Design the housing that carries one digit's linkage on a measuring hand exoskeleton. One design must serve all five digits: 500 a year, indoors.

Origin: the bend axis; x forward, y up, depth from the outer side face.

- A vertical pin at x -22.3, depth 8, turns the block. Its seat is 5 mm, with a flat 1.53 from its axis, facing backward. The slot there is open from y 3.1 to 8.7. At the index finger a 3 mm lamp stands 6.3 from the pin, on the deeper side.
- The digit's bar, 3.6 thick at depth 2.1 to 5.7, has a hub of 4.4 radius. It swings from 98° below level to 90° above; when level, its upper flank is 2 below the axis, and its lower flank leaves the hub sloping 25° down.
- The bar's pin has a 2.96 journal in the outer wall and another in a lid at depth 11.2.
- A sensor 11 wide, on a board up to y 16.9, lies between bar and lid. A plug socket on the same board, 7.5 wide about y 12.4 and 3.7 high, opens to the rear above the arm.

With the bar at its upper stop, 20 N acts about 51 mm from the vertical pin.

The push puts 20 × 51 = 1,020 N mm into the arm that reaches back to the vertical pin. I print the block in PA12 powder, which yields before it breaks, and stand it on its roof so that the arm lies along the layers.

The arm is 5 mm thick, which leaves 0.3 mm above and below in its slot. It narrows from a 10.5 mm hub to 9 mm: 1,020 / (9 × 5² / 6) = 27 MPa. Beside the pin's hole only 5.5 mm remains, and the same sum gives 45 MPa, close to PA12's yield of about 48. A gusset with a 2 mm fillet spreads the arm's root into the foot. The hub sits 0.75 mm off its pin, away from the lamp.

The bar's slot ends are its stops. The roof is closed behind a notch about 2 mm deep, where the upright bar comes to rest, and the front leans back to let it rise.

The bearing is reamed and the hub broached for a press fit.

The part in CadQuery (millimetres):

```python
"""Swivel block."""

import math
import cadquery as cq

EDGE = 0.5  # broken edges
LID_PILOT = 1.1
LID_SINK = 1.2
LID_SCREW_L = 5
TIP_ROOM = 0.6
CHEEK, GAP, LINK_T = 1.8, 0.3, 3.6
LINK_TOP, SLOT_BOTTOM = -CHEEK - GAP, -CHEEK - 2 * GAP - LINK_T
SENSOR_W = 11
SENSOR_BACK = 6.5
SENSOR_T = 2.1
SENSOR_LEG = 1.2
BOARD_TOP = -9.7
SMALL_BOARD_T = 0.8
SENSOR_PLAY, BOARD_PLAY = 0.3, 0.2  # over the sensor and under its board: a lid clamps neither
SPIGOT, JOINT_T = 0.5, 13.4  # each lid enters its board's pocket, which locates its bearing
BOARD_BACK = BOARD_TOP - SMALL_BOARD_T
LID_FACE = BOARD_BACK - BOARD_PLAY
PARTING = LID_FACE - SPIGOT
PIN_D, PIN_FLAT = 4, 3.53  # size for size with the sensor's bore of 4 with a flat at 3.53: a push fit without backlash
BORE_D = 3
SEAT_D, PIN_GRIP = 5, 0.04  # the pin's thicker seat is pressed dry into a broached hub; the flat drives
HUB_R, LEAD_IN, POCKET_PLAY = 4.4, 0.3, 0.2
BEND_REACH, BEND_DROP, BLOCK_SIDE = 22.3, 10.5, 8
BLOCK_R, BLOCK_TOP, BLOCK_REAR, BLOCK_STEP = 6.5, 19.5, -6, 7.6
BLOCK_FRONT, BLOCK_BROW = 4.2, 9.6  # the front leans back from the brow, so that a lifted finger's bar passes the closed roof
SWIVEL_T, SWIVEL_HUB_R = 5, 5.25  # arm and hub carry a finger's push on the bar's upper stop into the vertical pin
SWIVEL_SHIFT, SWIVEL_TAPER = 0.75, 8  # the hub lies off its pin, clear of the lamp; from it the arm's inner flank leans in by so many degrees
SWIVEL_BOTTOM = LINK_TOP - SWIVEL_T
GUSSET_X, GUSSET_TOE, GUSSET_R = -11.3, (-5.4, -3.6), 2  # the arm's root spreads down to the foot
BLOCK_SOCKET_AT, BLOCK_SCREW_AT = (-2.5, 12.4), (3.2, 11.6)
BEND_BOARD_TOP, BEND_BOARD_FRONT = 16.9, 1.1
STRAIGHT_W = 4.6
BAR_OFFSET = -4.3
ROOT_TAPER = 25  # degrees: a straight bar passes in front of its axis, and its lower flank runs into the hub
ZH_PITCH = 1.5
ZH_SIDE_H = 3.7
ZH_BACK = 2
BEND_RANGE = (-98, 90)


def level(z):
    return cq.Workplane("XY", origin=(0, 0, z))


def polar(radius, angle):
    return cq.Vector(radius * math.cos(math.radians(angle)), radius * math.sin(math.radians(angle)))


def turned(x, y, angle):
    return polar(x, angle) + polar(y, angle + 90)


def span(xs, ys, height):
    """A box on the parting plane, between two x and two y."""
    return (
        level(PARTING)
        .center(sum(xs) / 2, sum(ys) / 2)
        .rect(abs(xs[1] - xs[0]), abs(ys[1] - ys[0]))
        .extrude(height)
    )


def swing(low, high, hub, first, last, reach=22):
    """The slot in which a link swings: its two flanks are the stops."""
    rim = [polar(1.6 * reach, first + k * (last - first) / 3) for k in (1, 2)]
    corners = [turned(0, low, first), turned(reach, low, first), *rim, turned(reach, high, last), turned(0, high, last)]
    depth = -CHEEK - SLOT_BOTTOM
    return (
        level(SLOT_BOTTOM).polyline(corners).close().extrude(depth)
        .union(level(SLOT_BOTTOM).circle(hub + GAP).extrude(depth))
    )


# the vertical pin's hub in the block; the pin's flat looks backward
SWIVEL_HUB = cq.Plane(origin=(-BEND_REACH, BEND_DROP + LINK_TOP, -BLOCK_SIDE), xDir=(0, 0, -1), normal=(0, 1, 0))


def d_shape(offset, play=0):
    """A section of a drive pin's seat, whose one flat looks toward +y of the hub."""
    radius = (SEAT_D + play) / 2
    flat = PIN_FLAT - PIN_D / 2 + play / 2
    half = math.sqrt(radius**2 - flat**2)
    return (
        cq.Workplane(SWIVEL_HUB)
        .workplane(offset=offset)
        .moveTo(-half, flat)
        .threePointArc((0, -radius), (half, flat))
        .close()
    )


def pin_seat(thickness):
    """The hole in a hub for a drive pin; the pin enters from below."""
    lead = cq.Solid.makeLoft([
        d_shape(-thickness, 2 * LEAD_IN - PIN_GRIP).val(),
        d_shape(LEAD_IN - thickness, -PIN_GRIP).val(),
    ])
    return d_shape(0, -PIN_GRIP).extrude(-thickness).union(cq.Workplane(obj=lead))


def sensor_outline(back, play=0):
    radius = SENSOR_W / 2 + play
    return (
        level(PARTING)
        .moveTo(radius, 0)
        .lineTo(radius, back + play)
        .lineTo(-radius, back + play)
        .lineTo(-radius, 0)
        .threePointArc((0, -radius), (radius, 0))
        .close()
    )


def bend_board(play=0):
    height = BOARD_TOP - PARTING
    tail = span((BLOCK_REAR - play, BEND_BOARD_FRONT + play), (BLOCK_STEP - play, BEND_BOARD_TOP + play), height)
    return (
        sensor_outline(SENSOR_BACK + SENSOR_LEG + 1, play).extrude(height)
        .union(tail.edges("|Z").fillet(EDGE))
    )


def sensor_room(board, cheek=-CHEEK):
    """What a housing leaves free for pin, sensor and board; the board lies on the ledge round the sensor."""
    sensor = sensor_outline(SENSOR_BACK + SENSOR_LEG, POCKET_PLAY).extrude(BOARD_TOP - PARTING + SENSOR_T + SENSOR_PLAY)
    seat_r, bore_r = SEAT_D / 2 + GAP, BORE_D / 2
    pin = (
        cq.Workplane("XZ")
        .polyline([
            (0, PARTING), (seat_r, PARTING), (seat_r, cheek), (bore_r + LEAD_IN, cheek),
            (bore_r, cheek + LEAD_IN), (bore_r, cheek + 3 * CHEEK), (0, cheek + 3 * CHEEK),
        ])
        .close()
        .revolve(360, (0, 0), (0, 1))
    )
    return board.union(sensor).union(pin)


def block_body():
    """Swivel block down to its lid, with the pilot of the lid's screw."""
    pilot = level(-JOINT_T).center(*BLOCK_SCREW_AT).circle(LID_PILOT / 2).extrude(LID_SINK + LID_SCREW_L + TIP_ROOM)
    return (
        cq.Workplane("XY")
        .moveTo(BLOCK_R, 0)
        .lineTo(BLOCK_R, BLOCK_BROW)
        .lineTo(BLOCK_FRONT, BLOCK_TOP)
        .lineTo(BLOCK_REAR, BLOCK_TOP)
        .lineTo(BLOCK_REAR, BLOCK_STEP + 1)
        .lineTo(-BLOCK_R, BLOCK_STEP)
        .lineTo(-BLOCK_R, 0)
        .threePointArc((0, -BLOCK_R), (BLOCK_R, 0))
        .close()
        .extrude(PARTING)
        .faces(">Y").edges("not <Z").chamfer(EDGE)
        .cut(pilot)
    )


def swivel_arm():
    """The arm that reaches from the block back to the vertical pin, with its spreading root."""
    foot, top, rear = BEND_DROP + SWIVEL_BOTTOM, BEND_DROP + LINK_TOP, -2 * BEND_REACH
    hub = cq.Vector(-BEND_REACH, SWIVEL_SHIFT - BLOCK_SIDE)
    inner, outer = hub + polar(SWIVEL_HUB_R, SWIVEL_TAPER - 90), hub + polar(SWIVEL_HUB_R, 90)
    waist_y = inner.y + math.tan(math.radians(SWIVEL_TAPER)) * (GUSSET_X - inner.x)
    side = (
        cq.Workplane("XY")
        .polyline([(rear, foot), (GUSSET_X, foot), GUSSET_TOE, (GUSSET_TOE[0], top), (rear, top)])
        .close()
        .extrude(-JOINT_T)
        .edges(cq.selectors.NearestToPointSelector((GUSSET_X, foot, -JOINT_T / 2)))
        .fillet(GUSSET_R)
    )
    plan = (
        cq.Workplane("XZ")
        .moveTo(outer.x, outer.y)
        .threePointArc((hub.x - SWIVEL_HUB_R, hub.y), (inner.x, inner.y))
        .lineTo(GUSSET_X, waist_y)
        .lineTo(0, waist_y)
        .lineTo(0, outer.y)
        .close()
        .extrude(BLOCK_TOP, both=True)
    )
    return side.intersect(plan).cut(pin_seat(SWIVEL_T))


flanks = -HUB_R, BAR_OFFSET + STRAIGHT_W / 2  # of the bar, where it leaves its hub
block = (
    block_body()
    .union(swivel_arm())
    .cut(swing(*flanks, HUB_R, BEND_RANGE[0] - ROOT_TAPER, BEND_RANGE[1]))
    .cut(sensor_room(bend_board(POCKET_PLAY)))
)
roof = BLOCK_SOCKET_AT[1] + 2.5 * ZH_PITCH + POCKET_PLAY  # room for the socket, open to the rear over the arm, and for its legs
for xs, floor, height in (((-BLOCK_R, BLOCK_SOCKET_AT[0] + ZH_BACK + POCKET_PLAY), BEND_DROP + LINK_TOP, ZH_SIDE_H),
                          ((-SENSOR_W / 2 - POCKET_PLAY, BEND_BOARD_FRONT + POCKET_PLAY), BLOCK_STEP, SENSOR_T)):
    block = block.cut(span(xs, (floor, roof), BOARD_TOP - PARTING + height + SENSOR_PLAY))

result = block
```
